- Closes a robot joint's motor room and holds the rear shaft bearing. Heights are from the housing's ledge, upward.
- Housing: pilot bore Ø58 below the ledge, recess Ø81.6 above it. Windings reach to -3 mm.
- Bearing 25 × 37 × 7, from 0.3 to 7.3 mm; thrust about 100 N both ways.
- On radius 37.5: three M2.5 studs clamping the flange at 60, 180 and 300°; three board posts with Ø3 press spigots at 40, 160 and 280°; a Ø3 housing dowel at 95°.
- Brake catch guide: M5 × 0.5 stud at radius 35, 120°, 2.9 mm long and undercut for the first 1.1 mm below its 8 mm hexagon. It takes blows of about 200 N sideways, 16 mm above the plate.
- Wires pass at 0° (radius 39) and, from the windings, at 240° (radius 27 to 39).
- The board's readers must not turn under those blows.
- 6,000 a year.

Bearing and pilot have to be true to each other, so this is a turned part in 6061, with both cut in one setting. The plate is 3 mm thick. Its pilot reaches down 2 mm and stays 1 mm clear of the windings.

The bearing stands higher than the plate, so a sleeve with a 2 mm wall rises round it. A lip at the top takes thrust one way. A groove for a 1 mm snap ring below takes it the other way, with 0.1 mm of float.

A catch blow tips the guide and pulls on its thread. The fine pitch puts six turns into 3 mm of plate, of which the stud's undercut and chamfer leave three to bear. They hold: 200 N × 16 mm / 4 mm pulls 800 N, about 45 MPa of shear in the plate's thread, and 6061-T6 bears some 200. The blow also tries to turn the flange, and the stud holes have clearance, so a slot only 0.02 mm wider than the dowel clocks it. The slot is open at the rim, so the dowel can't fight the pilot. Two 7 mm notches let the wires through; the one at 240° cuts into the pilot to reach the windings.

The model, in build123d:

```python
"""Large rear flange. Its lip and a snap ring locate the rear bearing both ways, against the thrust of the wave generator.
The housing's ledge, from which the brief measures, lies at z = -2.5."""

from dataclasses import dataclass
from math import pi
from build123d import *

SLIP = 0.015
LEAD = 0.4  # lead-in chamfer
CLEARANCE_HOLE = {2.5: 2.9, 3: 3.4, 4: 4.5, 5: 5.5, 6: 6.6}
SEAM_GAP = 0.5
RING_SEAT = 1.3
FLANGE_T = 3
PILOT_H = 2
WINDING_H = 3
PRELOAD_GAP = 1.2
SNAP_T = 1
SNAP_DEPTH = 0.4
SNAP_LAND = 1.2
END_FLOAT = 0.1
BEARING_FLANGE = (59, 6)
BEARING_GAP = 0.5
OUTPUT_SINK = 2.5
SEAL_SINK = 0.5
SEAL_WALL = 2.5
TUBE_SEAT_L = 5
POST_ANGLES = (180, 60, 300)
BOARD_ANGLES = tuple(angle - 20 for angle in POST_ANGLES)  # the board has pillars of its own
DOWEL_ANGLE = 95
DOWEL_D = 3
BRAKE_ANGLE = 120
MOTOR_LEAD_ANGLE = 240
NOTCH = 7
BRIDGE_PILLARS = (25, 12)  # under and over the cable bridge
BOARD_PILLAR = 22
PILLAR_SPIGOT = 3
BOARD_T = 1.6
CATCH_H = 2.3
CATCH_L = 8
CATCH_CLEAR = 0.6
GUIDE_FLOOR = 1
GUIDE_THREAD = 5
CATCH_SPRING = {"wire": 0.25, "outer": 3.6, "active_coils": 5, "free_length": 8.5, "fitted_length": 4}
BRAKE_SPRING_H = 1.2
SHIM_T = 1
TUBE_PITCH = 0.5
SHIM = {28: 40, 20: 28, 18: 25, 16: 22}  # DIN 988
ENCODER_T, TUBE_END = 2.3, 4.5
READER_H, AIR_GAP, ENCODER_SHIM = 0.9, 0.3, 0.3  # each ring's shim is chosen at assembly to give this air gap
ENCODER_GAP = READER_H + AIR_GAP
POLE_PAIRS, TRACK_PITCH = 32, 3.6  # master track of each encoder ring, and how far inside it the nonius track lies
BRIDGE_RISE = 6.5
LIP = 1
SKIRT = 1.2


@dataclass(frozen=True)
class Module:
    """One size of joint. Z is its axis, with the output below and the cap above; the side port lies on +X at z = 0."""

    name: str
    r: float  # barrel
    seam: float  # end face of the port that the output carries
    port: float  # end face of the side port
    band: float  # length of the ring seat
    blend: float
    rim: tuple  # height and slope of the cap's joint face
    crown: tuple  # height and slope of the cap's top
    cap_taper: float
    cap_pillar: int
    seam_screws: tuple  # count, thread, length
    gear_r: float
    gear_screws: tuple  # count, thread, length, circle
    output_screws: tuple  # the same, then the place of the first screw in pitches, unless that is a half
    pitch_r: float
    spline_r: float
    stack: tuple  # output flange above the seam, circular spline, output bearing, flexspline brim
    motor: tuple  # stator diameter, stack length, rotor diameter
    bearing: tuple  # number, bore, outside, width, inner ring
    seal: tuple  # bore, outside, width
    output_seal: tuple
    shaft_bore: float
    tube: tuple  # outside, bore
    tube_bearing: tuple
    preload: tuple  # wave washer: strip, squeeze
    friction: tuple
    star: tuple  # arms, their width at the ring, radius at their root
    encoder: tuple  # reader, pole width, bore and outside of the magnetic ring
    torque: tuple  # lasting and peak, N m
    speed: int
    amperes: float  # of the motor, at its peak
    plug: str  # series of the motor plug

    port_r = property(lambda m: m.r - 0.5)
    seat_r = property(lambda m: m.r - RING_SEAT)
    mouth_r = property(lambda m: max(m.gear_r, m.r - 3))
    spigot_r = property(lambda m: m.mouth_r - 2)
    spigot_in = property(lambda m: m.spigot_r - m.seam_screws[1] - 2)
    spigot_l = property(lambda m: m.band + 0.5)
    slim = property(lambda m: m.gear_r - m.spline_r <= 5)  # no room for the rollers between the two screw circles
    diaphragm_r = property(lambda m: m.spline_r if m.slim else m.spline_r + 1.5)
    stator_r = property(lambda m: m.motor[0] / 2)
    shaft_r = property(lambda m: m.bearing[1] / 2)
    bearing_r = property(lambda m: m.bearing[2] / 2)
    tube_seat = property(lambda m: m.tube_bearing[1] / 2)
    boss_r = property(lambda m: m.output_seal[1] / 2 + SEAL_WALL)
    collar_r = property(lambda m: m.shaft_r + 4.5)
    encoder_r = property(lambda m: m.encoder[3] / 2)
    reader_r = property(lambda m: POLE_PAIRS * m.encoder[1] / pi - TRACK_PITCH / 2)
    preload_spring = property(lambda m: (m.bearing_r - 2, m.bearing_r - 0.15, PRELOAD_GAP, *m.preload))
    brake_spring = property(lambda m: (m.shaft_r + 2, m.collar_r, BRAKE_SPRING_H, *m.friction))
    motor_shim = property(lambda m: (m.encoder[2], SHIM[m.encoder[2]]))
    output_shim = property(lambda m: (m.tube_bearing[1], m.tube_bearing[4] - 0.1))
    hub_d = property(lambda m: m.bearing[1] + 3)
    skirt_in = property(lambda m: m.r + LIP - SKIRT)
    post_r = property(lambda m: m.r - 8)
    brake_r = property(lambda m: m.r - 10.5)
    wire_r = property(lambda m: m.r - 6.3)
    socket_r = property(lambda m: max(m.r - 15.5, m.encoder_r + 3.7))
    board_r = property(lambda m: m.r - 4.7)
    z_mouth = property(lambda m: m.seam + SEAM_GAP)
    z_spline = property(lambda m: m.seam + m.stack[0])
    z_floor = property(lambda m: m.z_spline - SEAL_SINK - m.output_seal[2])
    z_boss = property(lambda m: m.z_floor - TUBE_SEAT_L)
    z_bearing = property(lambda m: m.z_spline + m.stack[1])
    z_brim = property(lambda m: m.z_bearing + m.stack[2])
    z_outer_ring = property(lambda m: m.z_bearing + BEARING_FLANGE[1] + BEARING_GAP if m.slim else m.z_bearing)
    z_output_screws = property(lambda m: m.seam - m.spigot_l + OUTPUT_SINK if m.slim else m.seam - 1)
    z_front = property(lambda m: m.z_brim + m.stack[3])
    z_shelf = property(lambda m: m.z_front + FLANGE_T)
    z_preload = property(lambda m: m.z_shelf - m.bearing[3] - PRELOAD_GAP)
    z_seal = property(lambda m: m.z_preload - SEAL_SINK - m.seal[2])
    z_iron = property(lambda m: m.z_shelf + 1 + WINDING_H)
    z_step = property(lambda m: m.z_iron + m.motor[1])
    z_pilot = property(lambda m: m.z_step + WINDING_H + 1)
    z_rear = property(lambda m: m.z_pilot + PILOT_H)
    z_deck = property(lambda m: m.z_rear + FLANGE_T)
    z_locating = property(lambda m: m.z_pilot + SNAP_LAND + SNAP_T + END_FLOAT)
    z_lip = property(lambda m: m.z_locating + m.bearing[3])
    z_catch = property(lambda m: m.z_deck + GUIDE_FLOOR + CATCH_SPRING["fitted_length"])
    z_rod = property(lambda m: m.z_catch + CATCH_L + CATCH_H)
    z_star = property(lambda m: m.z_rod + CATCH_CLEAR)
    z_shim = property(lambda m: m.z_star - BRAKE_SPRING_H - SHIM_T)
    z_board = property(lambda m: m.z_deck + BOARD_PILLAR)
    z_top = property(lambda m: m.z_board + BOARD_T)
    z_motor_ring = property(lambda m: m.z_board - ENCODER_GAP - ENCODER_T)
    z_ring_seat = property(lambda m: m.z_motor_ring - ENCODER_SHIM)
    z_hub_top = property(lambda m: m.z_ring_seat + ENCODER_T)
    z_steady = property(lambda m: m.z_hub_top - m.tube_bearing[3])
    z_shaft = property(lambda m: (m.z_floor + 0.6, m.z_steady - 1))
    z_output_ring = property(lambda m: m.z_top + ENCODER_GAP)
    z_bridge = property(lambda m: m.z_deck + BRIDGE_PILLARS[0])
    z_eye = property(lambda m: m.z_bridge + BRIDGE_RISE)
    output_thread = property(lambda m: BEARING_FLANGE[1] if m.slim else 8.5)
    hub_thread = property(lambda m: (m.z_lip, m.z_shim + SHIM_T))
    tube_thread = property(lambda m: (m.z_output_ring + ENCODER_T - 1.5 * TUBE_PITCH, m.z_output_ring + TUBE_END))


LARGE = Module(
    "Large", r=45.5, seam=-59.5, port=60.5, band=8.5, blend=5, rim=(32, 24), crown=(53.5, 9), cap_taper=2,
    cap_pillar=50, seam_screws=(10, 4, 10), gear_r=40, gear_screws=(12, 3, 25, 74), output_screws=(16, 3, 20, 54),
    pitch_r=21.6, spline_r=30, stack=(4, 7, 14.5, 2.5), motor=(60, 16, 36), bearing=(6805, 25, 37, 7, 28.8),
    seal=(25, 32, 4), output_seal=(24, 32, 4), shaft_bore=19, tube=(14, 9), tube_bearing=(6701, 12, 18, 4, 13.8),
    preload=(0.4, 1.3), friction=(0.7, 0.5), star=(3, 4, 7.5), encoder=("iC-MU150", 1.5, 20, 34),
    torque=(44, 54), speed=180, amperes=6.1, plug="VH")


def outline(corners, plane=Plane.XZ):
    """A closed sketch through corners (u, v), (u, v, chamfer) or (u, v, 0, radius); on XZ it is a half section."""
    with BuildSketch(plane) as sketch:
        with BuildLine():
            Polyline([c[:2] for c in corners], close=True)
        make_face()
        for u, v, *size in corners:
            if size:
                corner = sketch.vertices().sort_by_distance((u, v))[0]
                chamfer(corner, size[0]) if size[0] else fillet(corner, size[1])
    return sketch.sketch


def band(inside, outside, low, high):
    """Half section of a plain ring."""
    return outline([(inside, low), (outside, low), (outside, high), (inside, high)])


def around(radius, angles, z=0):
    return [Rot(0, 0, a) * Pos(radius, 0, z) for a in angles]


def wire_notches(m):
    """Angle and inner radius of the rear flange's notches, for the harness and for the motor leads."""
    return (0, m.wire_r - 4), (MOTOR_LEAD_ANGLE, m.stator_r - 4.7)


def rear_flange_section(m):
    pilot, rim, top = m.stator_r - 1 - SLIP, m.board_r - 0.3, m.z_lip + 1.5
    return outline([(m.bearing_r, m.z_pilot, LEAD), (pilot, m.z_pilot, LEAD), (pilot, m.z_rear), (rim, m.z_rear, LEAD), (rim, m.z_deck, LEAD),
                    (m.bearing_r + 2, m.z_deck), (m.bearing_r + 2, top, LEAD), (m.bearing_r - 1.5, top),
                    (m.bearing_r - 1.5, m.z_lip), (m.bearing_r, m.z_lip)])


def snap_groove(m):
    """Root radius and both flanks."""
    return m.bearing_r + SNAP_DEPTH, m.z_pilot + SNAP_LAND, m.z_locating


def dowel_slot(m):
    """A dowel in the housing clocks the flange, so that the brake's blow can't turn the board's readers."""
    with BuildSketch(Plane.XY.offset(m.z_deck)) as slot:
        with Locations(around(m.post_r + DOWEL_D - 0.3, [DOWEL_ANGLE])):
            SlotCenterToCenter(2 * DOWEL_D, DOWEL_D + 0.02)
    return slot.sketch


m = LARGE

with BuildPart() as flange:
    revolve(rear_flange_section(m))
    revolve(band(0, *snap_groove(m)), mode=Mode.SUBTRACT)
    with Locations(around(m.post_r, POST_ANGLES, m.z_deck)):
        Hole(CLEARANCE_HOLE[2.5] / 2)
    with Locations(around(m.brake_r, [BRAKE_ANGLE], m.z_deck)):
        Hole(GUIDE_THREAD / 2)
    with Locations(around(m.post_r, BOARD_ANGLES, m.z_deck)):
        Hole(PILLAR_SPIGOT / 2)
    extrude(dowel_slot(m), -FLANGE_T, mode=Mode.SUBTRACT)
    with BuildSketch(Plane.XY.offset(m.z_deck)):
        with Locations([around(inner + 15, [angle])[0] for angle, inner in wire_notches(m)]):
            SlotOverall(30, NOTCH)
    extrude(amount=-FLANGE_T - PILOT_H, mode=Mode.SUBTRACT)

result = flange.part
```
